- Carries a hand toggle on the machine's rear shelf and guides the rod that the toggle pushes down.
- Datum: the shelf's top face, on the rod's axis. The shelf is aluminium, 6 mm thick, with a 16.2 mm hole.
- Rod: 10 mm, stroke 30 mm. It runs in two dry PTFE-lined bushes, 12 mm outside and 8 mm long. At its lowest, the rod's fork slot reaches down to 15.6 mm above the datum.
- Two steel straps, 2 mm thick, hold the lever's pivot 73.5 mm up. Their inner faces are 16 mm apart.
- Below, the raised crossbar comes to 22 mm under the datum. It has a well there, 17 mm across and 8 mm deep.
- Castor load: 57 N, up to 60 mm off the rod's axis. The grip may be pulled sideways with 50 N, 145 mm up.
- It must not jam at a friction of 0.15. Outdoors; 1,000 a year.

The load off the rod's axis tries to jam it, so the bushes must be far apart. The crossbar's well allows a nose that reaches 28 mm below the shelf's top face, ending 2 mm above the well's floor. The upper bush sits 1 mm below the top of a 16 mm high block, out of the fork's way. That puts the bushes' middles 35 mm apart. The rod would jam at a friction of 35 / (2 × 60) = 0.29, about twice what the bushes have.

The nose is threaded M16 × 1.5 and clamps the block to the shelf with a thin nut. Between the bush seats the bore is 10.5 mm, clear of the rod. A 50 N pull at the grip bends the thread relief, a tube of 13.9 by 10.5 mm, with 7.3 N m: 7,250 / 178 = 41 MPa.

The block is 20 × 16 mm, so its flanks meet the straps. S235 welds well to them, and all is zinc plated together. Nose, thread and lower seat are turned in one chucking.

CAD program (build123d, mm):

```python
"""Toggle base."""

import math
from build123d import *

CUT = Mode.SUBTRACT
CENTRE = [Location()]
PITCH = {2: 0.4, 3: 0.5, 4: 0.7, 5: 0.8, 6: 1, 8: 1.25, 10: 1.5, 12: 1.75}
PIN_D = 10
STRAP_OUT = 8
TOGGLE_BASE_H = 16
TOGGLE_NOSE = 28
ROD_BUSH_D, ROD_BUSH_L = 12, 8  # PTFE-lined, as the castors' load lies up to 60 off the rod
ROD_BUSH_Z = (-TOGGLE_NOSE, TOGGLE_BASE_H - 1 - ROD_BUSH_L)  # from the shelf; the rod's fork stops short of the upper one


def outline(plane, points, radius=0, inset=0):
    """A sketch of straight sides, with rounded corners."""
    area = sum(a[0] * b[1] - b[0] * a[1] for a, b in zip(points, [*points[1:], points[0]]))
    with BuildSketch(plane) as sketch:
        Polygon(*(points if area > 0 else points[::-1]), align=None)
        if inset:
            offset(amount=-inset, kind=Kind.INTERSECTION)
        if radius:
            fillet(sketch.vertices(), radius)
    return sketch.sketch


def turned(points, mode=Mode.ADD):
    """Revolves a half section of (radius, z) about z."""
    revolve(outline(Plane.XZ, points), Axis.Z, mode=mode)


def block(x, y, z, mode=Mode.ADD):
    with Locations((x[0], y[0], z[0])):
        Box(x[1] - x[0], y[1] - y[0], z[1] - z[0], align=Align.MIN, mode=mode)


def rounds(places, d, z0, z1, mode=Mode.ADD):
    """A round boss at each place, from z0 to z1 along the place's axis."""
    with Locations(*places), Locations((0, 0, (z0 + z1) / 2)):
        Cylinder(d / 2, abs(z1 - z0), mode=mode)


def holes(places, d, z0, z1):
    rounds(places, d, z0, z1, CUT)


def stud(m, shoulder, tip, pitch=None):
    """Half section of a threaded end, from its shoulder to its tip, with relief and chamfer."""
    pitch = pitch or PITCH[m]
    root, step = m / 2 - 0.7 * pitch, math.copysign(pitch, tip - shoulder)
    return [(root, shoulder), (root, shoulder + 2 * step), (m / 2, shoulder + 2 * step), (m / 2, tip - 0.7 * step), (root, tip)]


with BuildPart() as base:
    block((-10, 10), (-STRAP_OUT, STRAP_OUT), (0, TOGGLE_BASE_H))
    chamfer(base.edges().filter_by(Axis.Z), 1)
    turned([(0, 0), *stud(16, 0, -TOGGLE_NOSE, 1.5), (0, -TOGGLE_NOSE)])  # M16 x 1.5
    holes(CENTRE, PIN_D + 0.5, -TOGGLE_NOSE, TOGGLE_BASE_H)
    holes(CENTRE, ROD_BUSH_D, -TOGGLE_NOSE, ROD_BUSH_Z[0] + ROD_BUSH_L)  # H7
    holes(CENTRE, ROD_BUSH_D, ROD_BUSH_Z[1], TOGGLE_BASE_H)  # H7

result = base.part
```
